We need the front cap of an HVLP spray gun, 20,000 a year. It forms an air ring round the paint tip and, from two opposite sides, blows the round spray into a flat fan. With its retaining ring slackened, the painter turns it to lay the fan upright or level.

Measure from the cap's rear face, forward. The nozzle carries a taper, 21 mm in diameter at that face and 0.8 mm smaller per mm forward, which must seal: atomising air arrives inside it, fan air outside. Ahead of the taper stands a 13 mm hexagon up to 7.5 mm, then a cone, and last a 2.6 mm tip that ends at 19 mm.

The retaining ring is 34 mm inside. Its lip, with a 32.2 mm hole, presses back on the cap 4 mm ahead of the rear face.

The cap passes about 300 L/min at 0.7 bar, and is wiped with thinner.

Two horns on a round base would waste much of a solid bar, so the cap is forged in 6061-T6 aluminium, then turned, drilled, polished and chromed. The horns are shaped to leave the die.

A 33.6 mm flange, 4 mm thick, sits under the ring's lip; ahead of it the cap is 32 mm, so the lip slides over. The tapered seat and the 4 mm centre hole are cut in one chucking, because the air gap round the tip must be even.

The outlets are sized for the flow. The ring gap gives 7.3 mm², four 1 mm face holes 3.1, and the horn jets 8.2. Then 18.6 mm² x 1.7 bar absolute x 11.8 x 0.8 is about 300 L/min.

Each horn has a 3 mm bore from the rear, outside the taper, and two jets of 1.8 and 1.4 mm. Angled forward at 25 and 30 degrees, they meet the spray about 9 and 7.5 mm ahead of the face.

The part in CadQuery (millimetres):

```python
"""Air cap."""

from math import cos, radians, sin
import cadquery as cq

POINT = 0.3  # height of a 118 degree drill point over its diameter
CAP_SEAT_D = 21
CAP_TAPER = 0.8
CAP_D, CAP_FLANGE, CAP_FACE, CAP_L, CAP_HOLE = 32, (33.6, 4), 19, 27.5, 4
CAP_POCKET = (9, 15.5)
HORN_R, HORN_BORE = 12.9, (3, 24)
HORN_JETS = [(1.8, 23.7, 25), (1.4, 20.6, 30)]  # diameter, height 1.5 mm above the point where the jet's axis leaves that of the horn's bore, angle
FACE_JETS = (1, 4, 3.3)  # diameter, count, circle


def turned(*corners):
    """A solid of revolution about z through corners (diameter, z)."""
    section = cq.Workplane("XZ").polyline([(d / 2, z) for d, z in corners]).close()
    return section.revolve(360, (0, 0, 0), (0, 1, 0))


def drilled(plane, d, depth, point=POINT):
    """A drilled hole down from the plane."""
    hole = turned((0, 2), (d, 2), (d, -depth), (0, -depth - point * d))
    return hole.val().moved(cq.Location(plane))


def outline(rows):
    """A sketch through corners (x, y, radius)."""
    points = [row[:2] for row in rows]
    sketch = cq.Sketch().polygon(points + points[:1])
    for x, y, r in rows:
        if r:
            sketch = sketch.reset().vertices(cq.NearestToPointSelector((x, y, 0))).fillet(r)
    return sketch.reset()


def cap_forging():
    """Horns and face as forged."""
    flange, high = CAP_FLANGE
    body = turned((0, 0), (flange - 0.6, 0), (flange, 0.3), (flange, high), (CAP_D, high), (CAP_D, high + 2), (CAP_D - 1.3, CAP_L), (0, CAP_L))
    # cheeks
    section = outline([(17, 6.3, 0), (17, 30, 0), (2.2, 30, 0), (3.8, 26, 2), (4.5, CAP_FACE - 0.3, 1.5), (10.8, 15, 6)])
    cheek = cq.Workplane("XZ").placeSketch(section).extrude(CAP_D, both=True)
    # gap between the horns
    half = [(11.3, 28, 0), (9.3, 22, 3), (7.3, CAP_FACE, 2)]
    section = outline(half + [(-y, z, r) for y, z, r in half[::-1]])
    gap = cq.Workplane("YZ").placeSketch(section).extrude(CAP_D, both=True)
    return body.cut(cheek).cut(cheek.mirror("YZ")).cut(gap)


def horn_jets():
    """Each jet: a plane at its mouth in the horn, looking out, its diameter and depth."""
    for side in (1, -1):
        for d, z, angle in HORN_JETS:
            way = cq.Vector(0, -side * cos(radians(angle)), sin(radians(angle)))
            mouth = cq.Vector(0, side * HORN_R, z - 1.5) + way * 5
            yield cq.Plane(origin=mouth, xDir=(1, 0, 0), normal=way), d, 5


(pocket, deep), (jet, count, circle) = CAP_POCKET, FACE_JETS
part = cap_forging()
part = part.cut(turned((0, 0), (CAP_SEAT_D, 0), (CAP_SEAT_D - CAP_TAPER * 2.5, 2.5), (17, 8.5), (pocket, deep), (0, deep + POINT * pocket)))
part = part.cut(cq.Workplane("XY").circle(CAP_HOLE / 2).extrude(CAP_L))
for side in (1, -1):
    rear = cq.Plane(origin=(0, side * HORN_R, 0), xDir=(1, 0, 0), normal=(0, 0, -1))
    part = part.cut(drilled(rear, *HORN_BORE))
for plane, d, depth in horn_jets():
    part = part.cut(drilled(plane, d, depth))
part = part.cut(
    cq.Workplane("XY", origin=(0, 0, deep))
    .polarArray(circle, 0, 360, count)
    .circle(jet / 2)
    .extrude(5)
)

result = part
```
